An air cylinder tilts a panel carrier by pushing and pulling with up to 4.7 kN on a pin, and this part ties that pin to the carrier's welded frame. With the pin as origin, x forward and z up, a rail's back face stands at x = 38 mm from z = −4 to 34 mm, with 6 mm corner radii. A lever's flat back passes 33 mm from the pin, rising forward at 29° from the vertical, and ends under a welded pad whose near edge lies at x = 32 mm, z = −9 to −4 mm. The pin runs in a steel boss 28.6 mm across and 19.6 mm long, welded in, and all of this must fit the cylinder's fork, whose gap is 20 mm.

The pull swings round as the carrier tilts, so a lug on one foot would bend at its root. This one stands on two: 38 mm along the lever's back and 23 mm on the rail. Together they brace the pin in every direction of pull.

It is a single plate laser-cut from 6.35 mm S235, set on the centre plane, so the fork passes freely on both sides. The head is rounded to 19.5 mm radius about a 28.8 mm hole for the boss. Even if the boss carried nothing, the 65 mm² beside the hole would see 4.7 kN / 65 = 72 MPa.

Straight flanks run from the round head to the two feet. The foot on the rail keeps to its flat, between the corner radii. Between the feet the outline steps back round the pad's edge, which leaves its weld room. The boss is reamed for its bush after welding, which trues the bore's size but not its direction. In the fork the boss has only 0.2 mm on each side, and a lean of 0.4 / 28.6, or 0.8°, uses that up. So a bar through the boss, clamped parallel to the rail, holds it while boss and lug are welded.

CAD program (build123d, mm):

```python
"""Rod lug. Stands on the backs of the lever and of the lower rail; the rod's pin is at the origin.

Drawn lying flat: y here is the brief's z, and the thickness runs up from z = 0, which is one face of the plate and not its centre plane.
"""

import math
from build123d import *

def sin(degrees):
    return math.sin(math.radians(degrees))


def cos(degrees):
    return math.cos(math.radians(degrees))


def polar(r, degrees, z=0):
    return Vector(r * cos(degrees), r * sin(degrees), z)


SHEET_6 = 6.35
FRAME_W = 50.8
BAR_W = 38.1
PIN_BOSS_HOLE = 28.8
RAIL_X = 65
LEVER_ANGLE = 29
ROD_EYE, LUG_R = Vector(8, 0, 135), 19.5


def tangent(point, radius, way):
    """Where a line from point touches the circle about the origin."""
    far = math.hypot(*point)
    touch = polar(radius, math.degrees(math.atan2(point[1], point[0]) + way * math.acos(radius / far)))
    return touch.X, touch.Y


def on_lever(t):
    return t * sin(LEVER_ANGLE) - FRAME_W / 2 * cos(LEVER_ANGLE) - ROD_EYE.X, t * cos(LEVER_ANGLE) + FRAME_W / 2 * sin(LEVER_ANGLE) - ROD_EYE.Z

rail = RAIL_X - BAR_W / 2 - ROD_EYE.X
with BuildPart() as lug:
    with BuildSketch():
        Polygon(on_lever(80), on_lever(118), (LUG_R + 2, -2), (rail, 5), (rail, 28), tangent((rail, 28), LUG_R, 1), tangent(on_lever(80), LUG_R, -1), align=None)
        Circle(LUG_R)
        Circle(PIN_BOSS_HOLE / 2, mode=Mode.SUBTRACT)
    extrude(amount=SHEET_6)

result = lug.part
```
